This body straddles a square rail and carries one wheel, four guide rollers and a motor or encoder. Datum: middle of the wheel's axle; x outward along the rail, y across, z up (mm).

- Rail: 38.1 wide, top at z −11.
- Wheel: 30 wide, 24 diameter. Two bushes of 7.44 carry the body, which rocks on them; their flanges start at y ±25.2.
- Yoke ears, radius 7.2, at y ±26 to ±32, rise from the axle; rocking 15 degrees each way.
- Roller spacers: shoulders at z −19.5, spigots 5 × 9 at x ±15, y ±29.9; M3 cap screws from above.
- A 6 wide belt rises outward at 43 to 49 degrees.
- The unit's mount sits at z 14, x 19 to 46, and slides 1.5 each way. Tongue: y 15.5 to 18.5, 1.5 deep, outer flank at 45 degrees. M3 screws from below at x 23 and 30.5, y 9.6.
- One body holds a sensor board, 10 × 9, facing inboard.
- Wheel preload 28 N.
- Two a year.

Two pieces with a tunnel, sloping recesses and a slanted belt slot suit printing. I use solid PETG, printed on its top so that the tunnel opens upward, and ream the bush and spigot holes.

The tunnel is 40 mm wide, which leaves 0.95 mm each side of the rail. The preload pulls the cheeks apart through the rollers, so a 5 mm web before and behind the wheel ties them together, 3 mm above the rail. Each bush bears over 9 mm of wall.

V recesses with flanks at 25 degrees give the ears their 15 degrees. The spigot holes are 0.03 mm under size for a press fit, and run right through 9 mm of cheek, so the screw's washer lands on steel. Above them, 7 mm counterbores break out of the flanks as blunt teardrops.

A 6 mm shelf carries the mount, with a groove 0.1 mm wider each side than the tongue and a sunk slot for the screws. The sensor's seat is 0.6 mm deep in the inboard web.

The part in build123d (millimetres):

```python
"""Bogie body."""

import math
from build123d import *

M3_CLEAR = 3.4
LEAD_IN = 0.4
PRESS = 0.03  # a reamed hole in plastic is this much under its pin or spigot
SADDLE = [(-19.5, 23.2, 35.5, 6), (-13, 22.5, 35.3, 6), (-6.5, 21.8, 34.1, 5.5), (2, 21, 30.2, 5), (8, 20.3, 26.3, 4), (14, 19.7, 23.6, 3)]  # z, half length, half width, corner
SADDLE_BOTTOM, SADDLE_TOP = SADDLE[0][0], SADDLE[-1][0]
TUNNEL_Y = 20
TUNNEL_ROOF = 8
CROSS_WEB = (17.5, -8)  # ties the cheeks together before and behind the wheel: outer face, underside
SHELF_END = 46
RECESS_Y = 25
RECESS_RADIUS = 8.2
RECESS_ANGLE = 25
BELT_SLOT = (-9, 33.5, 4)  # x from, x to, half width
BELT_RAMP = (12, -5)  # from here the slot's floor rises with the belt's lower strand
MOUNT_SCREWS = [(23, 9.6), (30.5, 9.6)]
MOUNT_SINK = (7.4, 2.2)  # width and depth of the recess for their washers
TENSION = 1.5  # a mount slides this far each way
GUIDE = (15.5, 18.5, 1.5)  # a mount's tongue, which keeps it square on the shelf: y from, y to, depth
GUIDE_PLAY = 0.1  # each side
END_SENSOR = (10, 9, 1.2)  # width, height and thickness of its board, on the drive bogie's inner web
END_SENSOR_SEAT = 0.6
ROLLER_X = 15
ROLLER_Y = 29.9
ROLLER_COUNTERBORE = 7
TEARDROP = (3.4, 9, 2)  # where a counterbore leaves the flank: half width, half height, z of its middle
SPIGOT_D, SPIGOT_H = 5, 9
ROLLER_SEAT_Z = SADDLE_BOTTOM + SPIGOT_H
WHEEL_HALF = 15
WHEEL_ROOM = 25
MOUNT_FOOT = (19, 34.5, 5, 7)  # x from, x to, y from, height
PIVOT_BUSH_HOLE = 7.5


def polar(radius, angle):
    return radius * math.cos(math.radians(angle)), radius * math.sin(math.radians(angle))


ROLLER_HOLES = [(x * ROLLER_X, y * ROLLER_Y) for y in (-1, 1) for x in (-1, 1)]
END_SENSOR_X = END_SENSOR_SEAT - CROSS_WEB[0]  # the back of its board


def block(x0, x1, y0, y1, z0, z1, mode=Mode.ADD):
    with Locations(((x0 + x1) / 2, (y0 + y1) / 2, (z0 + z1) / 2)):
        Box(x1 - x0, y1 - y0, z1 - z0, mode=mode)


def rod(d, z0, z1, mode=Mode.ADD):
    with Locations((0, 0, (z0 + z1) / 2)):
        Cylinder(d / 2, z1 - z0, mode=mode)


def bore(d, z0, z1, lead=(0, 0)):
    """A hole along z, with a lead-in chamfer at its lower and upper mouth."""
    rod(d, z0, z1, Mode.SUBTRACT)
    if lead[0]:
        with Locations((0, 0, z0 + lead[0] / 2)):
            Cone(d / 2 + lead[0], d / 2, lead[0], mode=Mode.SUBTRACT)
    if lead[1]:
        with Locations((0, 0, z1 - lead[1] / 2)):
            Cone(d / 2, d / 2 + lead[1], lead[1], mode=Mode.SUBTRACT)


ACROSS = Rot(-90, 0, 0)  # z along +y


def guide_section(x, play=0):
    """A mount's tongue, or with play the shelf's groove for it; one flank slopes, to print clean."""
    y0, y1, depth = GUIDE[0] - play, GUIDE[1] + play, GUIDE[2] + 3 * play
    with BuildSketch(Plane.YZ.offset(x)) as guide:
        Polygon((y0, SADDLE_TOP), (y0, SADDLE_TOP - depth), (y1 - depth, SADDLE_TOP - depth), (y1, SADDLE_TOP), align=None)
    return guide.sketch


(web, under), room, (slot0, slot1, slot_half) = CROSS_WEB, WHEEL_HALF + 1, BELT_SLOT
with BuildPart() as body:
    for z, length, width, corner in SADDLE:
        with BuildSketch(Plane.XY.offset(z)):
            RectangleRounded(2 * length, 2 * width, corner)
    loft()
    fillet(body.faces().sort_by(Axis.Z)[0].edges(), 1.5)
    block(-30, 30, -TUNNEL_Y, TUNNEL_Y, SADDLE_BOTTOM, TUNNEL_ROOF, Mode.SUBTRACT)
    block(-web, web, -TUNNEL_Y, TUNNEL_Y, under, TUNNEL_ROOF)
    block(ROLLER_X, SHELF_END, -TUNNEL_Y, TUNNEL_Y, TUNNEL_ROOF, SADDLE_TOP)
    # V recesses in which the yoke's ears rock
    x, z = polar(RECESS_RADIUS, -RECESS_ANGLE)
    mouth = x + (SADDLE_TOP + 1 - z) * math.tan(math.radians(RECESS_ANGLE))
    with BuildSketch(Plane.XZ.offset(RECESS_Y), Plane.XZ.offset(-RECESS_Y - 12)):
        with BuildLine():
            Polyline((x, z), (mouth, SADDLE_TOP + 1), (-mouth, SADDLE_TOP + 1), (-x, z))
            ThreePointArc((-x, z), (0, -RECESS_RADIUS), (x, z))
        make_face()
    extrude(amount=12, dir=(0, -1, 0), mode=Mode.SUBTRACT)
    # Room for the wheel, open below, the belt's slot and the end sensor's seat
    block(-WHEEL_ROOM / 2, WHEEL_ROOM / 2, -room, room, under, 0, Mode.SUBTRACT)
    with Locations(ACROSS):
        rod(WHEEL_ROOM, -room, room, Mode.SUBTRACT)
        bore(PIVOT_BUSH_HOLE, -RECESS_Y, RECESS_Y, (LEAD_IN, LEAD_IN))
    with BuildSketch(Plane.XZ):
        Polygon((slot0, SADDLE_TOP), (slot0, BELT_RAMP[1]), BELT_RAMP, (slot1, SADDLE_TOP), align=None)
    extrude(amount=slot_half, both=True, mode=Mode.SUBTRACT)
    block(-web, END_SENSOR_X, -END_SENSOR[0] / 2 - 0.2, END_SENSOR[0] / 2 + 0.2, under, under + END_SENSOR[1], Mode.SUBTRACT)
    # Roller screws: the counterbores run out of the flanks as teardrops, whose lips are blunt enough to print
    with Locations(*ROLLER_HOLES):
        bore(ROLLER_COUNTERBORE, ROLLER_SEAT_Z, SADDLE_TOP)
        bore(SPIGOT_D - PRESS, SADDLE_BOTTOM, ROLLER_SEAT_Z, (LEAD_IN, 0))
    with BuildSketch(Plane.XZ.offset(ROLLER_Y), Plane.XZ.offset(-ROLLER_Y - ROLLER_COUNTERBORE)):
        with Locations((-ROLLER_X, TEARDROP[2]), (ROLLER_X, TEARDROP[2])):
            Ellipse(*TEARDROP[:2])
    extrude(amount=ROLLER_COUNTERBORE, dir=(0, -1, 0), mode=Mode.SUBTRACT)
    extrude(guide_section(SHELF_END, GUIDE_PLAY), SHELF_END - MOUNT_FOOT[0] + TENSION, dir=(-1, 0, 0), mode=Mode.SUBTRACT)
    # Sunk slot in the shelf, along which the mount slides to tighten the belt
    (x0, y), (x1, _) = MOUNT_SCREWS
    for width, depth in ((M3_CLEAR, SADDLE_TOP - TUNNEL_ROOF), MOUNT_SINK):
        with BuildSketch(Plane.XY.offset(TUNNEL_ROOF)):
            with Locations(((x0 + x1) / 2, y)):
                SlotCenterToCenter(x1 - x0 + 2 * TENSION, width)
        extrude(amount=depth, mode=Mode.SUBTRACT)

result = body.part
```
